Eight wires of a network jack are punched down into this part. Mm: y rearward from the jack's face, z up from its nose's underside.
- Housing: 16.7 wide, z −1.4–19.5, rear face y 16.4; lip 14.4 wide above z 18.5, to y 17.6; side seats at x ±7.2, z 3.3–14.6, from y 13.35, with catches 0.45 deep, 5.4 high about z 9.6, edges y 14.6. Joined once, for good.
- Board on that face: 14.4 wide, z −0.2–18.2, 1.6 thick, sides notched to x ±6.7 over z 7.1–12.1 for hooks to pass; pegs and tails 0.6 proud, x ±5.9, z 12.3–14.7.
- Slotted contacts 2.2×0.45, to y 26.4, at x ±2.65 and ±5.75, z 3.15 and 16.05; they spread 0.14 a side at the wire.
- Twisted pairs, 1 mm a wire; 110 tool, tip 1.7×2.5, 150 N, trims the ends.
- Cap: clips 2 wide at z 9.6±4.9, hooks 0.7 high, backs y 21.6.
- UL 94 V-0; 1,000,000 yearly.

PC V-0 suits a part that is struck with 150 N and must also snap. It is injection moulded, with slots and pockets along the pull.

Each row has five posts. Funnels 2.6 wide at 3.1 pitch leave a 0.5 edge between the wires of a pair, which splits the twist. The slots narrow to 0.9 and pinch 1 mm insulation. Outside each slot, an anvil level with its floor at y 22.4 backs the tool's cut.

The contact pockets are 2.5 x 0.6 at their tightest, so each tine has 0.15 to spread.

Two side tongues, 1.05 thick, carry 0.5 hooks for the housing. Windows through the base form the backs of the hooks without slides. The tongues are short and strain about 5 % in the one snap, which needs testing. Grooves in the middle posts take the cap's clips, and pockets at their ends catch the hooks.

The part in FreeCAD (millimetres):

```python
"""IDC block."""

import FreeCAD as App
import Part
from FreeCAD import Vector
from math import radians, tan

DRAFT = 0.6
LEAN = tan(radians(DRAFT))
PLAY, SHUT = 0.1, 0.05  # a side: between two mouldings, and where a hook's tip or a mould's blade lies along a wall
FACE_R = 0.25
WIDTH, TOP, SEAM_Y, EDGE_R = 16.7, 19.5, 16.4, 0.45
HEEL = 1.4
LIP_Y = 17.6
LOW_Z = 13.5
STAGGER = 0.95
PEG_D = 1.2
PEG_X = 5.25
BOARD_Z = (-0.2, 18.2)
BOARD_T = 1.6
TAIL_ROOM = 0.7
TAIL_SLOT = 1.8
FLOOR_Y = SEAM_Y + BOARD_T
BASE_Y, POST_Y, POST_R = 19.7, 28.4, 1.5
MID_Z, ROW_IN, ROW_OUT = 9.6, 4.3, 8.6
ROW_Z = [MID_Z + side * (ROW_IN + ROW_OUT) / 2 for side in (1, -1)]
SLOT_X, SLOT_W, SLOT_Y = (-5.75, -2.65, 2.65, 5.75), 0.9, 22.4
FUNNEL_W, FUNNEL_L = 2.6, 1.4
RIB_W, RIB_H, RIB_Y, ANVIL_W, ANVIL_H = 2.6, 0.5, 22.7, 1.4, 0.7
TONGUE_Y, TONGUE_Z, TONGUE_T = 13.45, (3.4, 14.5), 1.05
BARB, BARB_Y, BARB_H, WINDOW_W = 0.5, 14.6, 5, 1.2  # hooks inside the tongues
SEAT_W, SEAT_D, GROOVE_Z = 2.2, 0.8, 5  # grooves and seats of the cap's clips
TONGUE_X = WIDTH / 2 - TONGUE_T
IDC_T = 0.45
IDC_W = 2.2
POCKET_T, POCKET_W, POCKET_Y, POCKET_MOUTH, TOOL_ROOM = 0.6, 2.5, 22, 1.2, (1.9, 2.7)
IDC_AT = [(x, z) for z in ROW_Z for x in SLOT_X]
CLIP_Y = 22


def both_sides(half):
    """A closed outline from its right half."""
    return half + [(-u, v) for u, v in reversed(half)]


def with_mirrored(shape):
    """A shape and its mirror image on the other side."""
    return Part.makeCompound([shape, shape.mirror(Vector(0, 0, 0), Vector(1, 0, 0))])


def drafted(xs, zs, y0, y1, pair=False):
    """A rectangle sketched at y0 and extruded with draft to y1; pair repeats it on the other side."""
    inset = abs(y1 - y0) * LEAN
    low = (xs[0], xs[1], zs[0], zs[1])
    high = (xs[0] + inset, xs[1] - inset, zs[0] + inset, zs[1] - inset)
    if y1 < y0:
        low, high = high, low
    solid = Part.makeWedge(
        low[0], min(y0, y1), low[2], high[2], high[0],
        low[1], max(y0, y1), low[3], high[3], high[1],
    )
    return with_mirrored(solid) if pair else solid


def about(size, middle=0):
    """The two limits of a size."""
    return middle - size / 2, middle + size / 2


def rectangle(width, height, y):
    """A rectangular wire across the plug axis."""
    (x0, x1), (z0, z1) = about(width), about(height)
    return Part.makePolygon([Vector(x, y, z) for x, z in ((x0, z0), (x1, z0), (x1, z1), (x0, z1), (x0, z0))])


def make_hook_windows():
    """The ways of the blades that mould the hooks inside the tongues."""
    return drafted((TONGUE_X - WINDOW_W, TONGUE_X + 1.5 * SHUT), about(BARB_H + 4 * SHUT, MID_Z), BASE_Y, BARB_Y, pair=True)


def make_clip_seats():
    """Pockets in the middle posts, whose rear edges the cap's clips catch."""
    return [drafted(about(SEAT_W), about(2 * SEAT_D, MID_Z + side * GROOVE_Z), FLOOR_Y, CLIP_Y) for side in (1, -1)]


# Base and two rows of posts
half = [(ROW_OUT, BASE_Y), (ROW_OUT - (POST_Y - BASE_Y) * LEAN, POST_Y), (ROW_IN + (POST_Y - BASE_Y) * LEAN, POST_Y), (ROW_IN, BASE_Y)]
rows = [(y, MID_Z + z) for z, y in reversed(both_sides(half))]
outline = [(SEAM_Y, -HEEL), (BASE_Y, -HEEL + (BASE_Y - SEAM_Y) * LEAN), *rows,
           (BASE_Y, TOP - (BASE_Y - SEAM_Y) * LEAN), (SEAM_Y, TOP)]
points = [Vector(-WIDTH / 2, y, z) for y, z in outline]
block = Part.Face(Part.makePolygon(points + points[:1])).extrude(Vector(WIDTH, 0, 0))
post_edges = [
    e for e in block.Edges
    if e.CenterOfMass.y > POST_Y - 0.01 and abs(e.CenterOfMass.z - MID_Z) > ROW_OUT - 0.5
]
block = block.makeFillet(POST_R, post_edges)
corner = Vector(0, BASE_Y, TOP)
block = block.makeFillet(EDGE_R, [min(block.Edges, key=lambda e: (e.CenterOfMass - corner).Length)])
block = block.common(drafted(about(WIDTH), (-HEEL - 1, TOP + 1), SEAM_Y, POST_Y))

# A rib on each middle post, and under each wire slot the anvil that the tool cuts the wire on
for side in (1, -1):
    block = block.fuse(drafted(about(RIB_W), about(2 * RIB_H, MID_Z + side * ROW_OUT), BASE_Y, RIB_Y))
    for x in SLOT_X[2:]:
        block = block.fuse(drafted(about(ANVIL_W, x), about(2 * ANVIL_H, MID_Z + side * ROW_OUT), BASE_Y, SLOT_Y, pair=True))

# Pockets for the board, the housing's lip and the soldered tails
block = block.cut(
    Part.makeBox(2 * TONGUE_X, BOARD_T, BOARD_Z[1] - BOARD_Z[0] + 2 * PLAY, Vector(-TONGUE_X, SEAM_Y, BOARD_Z[0] - PLAY))
)
block = block.cut(
    Part.makeBox(2 * TONGUE_X, LIP_Y - SEAM_Y, 2 * (TOP - BOARD_Z[1]), Vector(-TONGUE_X, SEAM_Y, BOARD_Z[1]))
)
block = block.cut(drafted(about(2 * PEG_X + TAIL_SLOT), about(2 * STAGGER + PEG_D, LOW_Z), FLOOR_Y, FLOOR_Y + TAIL_ROOM))

# Tongues, each with a hook and the window that moulds it
block = block.fuse(drafted((TONGUE_X, WIDTH / 2), TONGUE_Z, SEAM_Y, TONGUE_Y, pair=True)).removeSplitter()
tip_edges = [
    e for e in block.Edges
    if e.CenterOfMass.y < TONGUE_Y + 0.01 and abs(e.CenterOfMass.x) > WIDTH / 2 - 0.1
]
block = block.makeFillet(FACE_R, tip_edges)
points = [
    Vector(x, y, MID_Z - BARB_H / 2)
    for x, y in ((TONGUE_X + SHUT, TONGUE_Y), (TONGUE_X + SHUT, BARB_Y), (TONGUE_X - BARB, BARB_Y),
                 (TONGUE_X - BARB, BARB_Y - BARB))
]
hook = Part.Face(Part.makePolygon(points + points[:1])).extrude(Vector(0, 0, BARB_H))
block = block.fuse(with_mirrored(hook)).cut(make_hook_windows())

# Wire slots with their funnels, and the pockets of the IDCs with their lead-ins
mouth = SLOT_W / 2 + (POST_Y - SLOT_Y) * LEAN
slot_z = MID_Z - ROW_OUT
left = Vector(-SLOT_W / 2, SLOT_Y + SLOT_W / 2, slot_z)
right = Vector(SLOT_W / 2, SLOT_Y + SLOT_W / 2, slot_z)
bottom = Part.Arc(left, Vector(0, SLOT_Y, slot_z), right).toShape()
walls = Part.makePolygon([
    right,
    Vector(mouth, POST_Y - FUNNEL_L, slot_z),
    Vector(FUNNEL_W / 2, POST_Y, slot_z),
    Vector(-FUNNEL_W / 2, POST_Y, slot_z),
    Vector(-mouth, POST_Y - FUNNEL_L, slot_z),
    left,
])
slot = Part.Face(Part.Wire([bottom, *walls.Edges])).extrude(Vector(0, 0, 2 * ROW_OUT))
for x in SLOT_X:
    block = block.cut(slot.translated(Vector(x, 0, 0)))
for y in (FLOOR_Y, POST_Y):
    grow = 2 * abs(POCKET_Y - y) * LEAN
    for x, z in IDC_AT:
        block = block.cut(drafted(about(POCKET_W + grow, x), about(POCKET_T + grow, z), y, POCKET_Y))
lead_in = Part.makeLoft(
    [rectangle(POCKET_W + 2 * PLAY, POCKET_MOUTH, FLOOR_Y), rectangle(IDC_W, IDC_T, FLOOR_Y + POCKET_MOUTH)],
    True,
)
for x, z in IDC_AT:
    block = block.cut(lead_in.translated(Vector(x, 0, z)))
for x, z in IDC_AT:
    block = block.cut(drafted(about(TOOL_ROOM[0], x), about(TOOL_ROOM[1], z), POST_Y, POCKET_Y))

# Grooves that keep the cap's clips out of the cable's way, and their seats, cored through the floor
grow = 2 * (POST_Y - CLIP_Y) * LEAN
block = block.cut(drafted(about(SEAT_W + grow), about(2 * GROOVE_Z + grow, MID_Z), POST_Y, BASE_Y))
for seat in make_clip_seats():
    block = block.cut(seat)

result = block.removeSplitter()
Part.show(result)
```
